A lift's cord comes straight up from the carriage, turns over this wheel at the mast top and runs down to the rear at 45 degrees.

- Cord: 2 mm braided polyethylene. Its spliced part, 2.8 mm thick, also passes the wheel near the top of the lift.
- The cord leaves up to 4 degrees to one side.
- Axle: a fixed, ground 8 mm steel rod.
- The wheel turns in a fork with a 10.4 mm slot, whose roof is 10.5 mm above the rod's axis.
- The cord's upward line runs 8 mm from the rod's axis.
- Cord pull: 88 N in use and 210 N for a moment, at 250 mm/s. One lift takes about four seconds, a few times in a match.
- No lubrication by the team.
- One wheel a year.

Short lifts and a smooth steel rod allow a plain bore, so there is no ball bearing to fit into so small a wheel. I turn it from acetal, which runs dry on steel and is kind to the cord.

- **Groove:** the root is 14 mm, which puts a 2 mm cord on its 8 mm line. It is 3.5 mm wide and 3 mm deep, so the 2.8 mm splice passes below the rim, and its walls guide a cord that leaves sideways.
- **Outside:** 20 mm across and 10 mm wide. That leaves 0.5 mm under the fork's roof, too little for the cord to jump out.
- **Bore:** 8.1 mm. The cord's turn of 135 degrees loads it with 1.85 x 88 = 163 N, or 2 N/mm² over 8.1 x 10 mm.

That pressure would be too much for continuous dry running at this speed. It relies on the short lifts, and the bore's wear has to be watched.

The model, in CadQuery:

```python
"""Sheave."""

import cadquery as cq

LEAD_IN = 0.4
SHEAVE_D, SHEAVE_ROOT, SHEAVE_W, SHEAVE_GROOVE, SHEAVE_BORE = 20, 14, 10, 3.5, 8.1  # the groove passes the cord's splice


def half_section(points):
    """The outline of a turned piece, from (diameter, z) corners."""
    return cq.Workplane("XZ").polyline([(d / 2, z) for d, z in points]).close()


rim, flank = (SHEAVE_W - SHEAVE_GROOVE) / 2, (SHEAVE_W + SHEAVE_GROOVE) / 2
result = half_section([
    (SHEAVE_BORE, 0),
    (SHEAVE_D, 0),
    (SHEAVE_D, rim),
    (SHEAVE_ROOT, rim),
    (SHEAVE_ROOT, flank),
    (SHEAVE_D, flank),
    (SHEAVE_D, SHEAVE_W),
    (SHEAVE_BORE + 2 * LEAD_IN, SHEAVE_W),  # the chamfer at the mouth of the bore
    (SHEAVE_BORE, SHEAVE_W - LEAD_IN),
]).revolve(360, (0, 0, 0), (0, 1, 0))
```
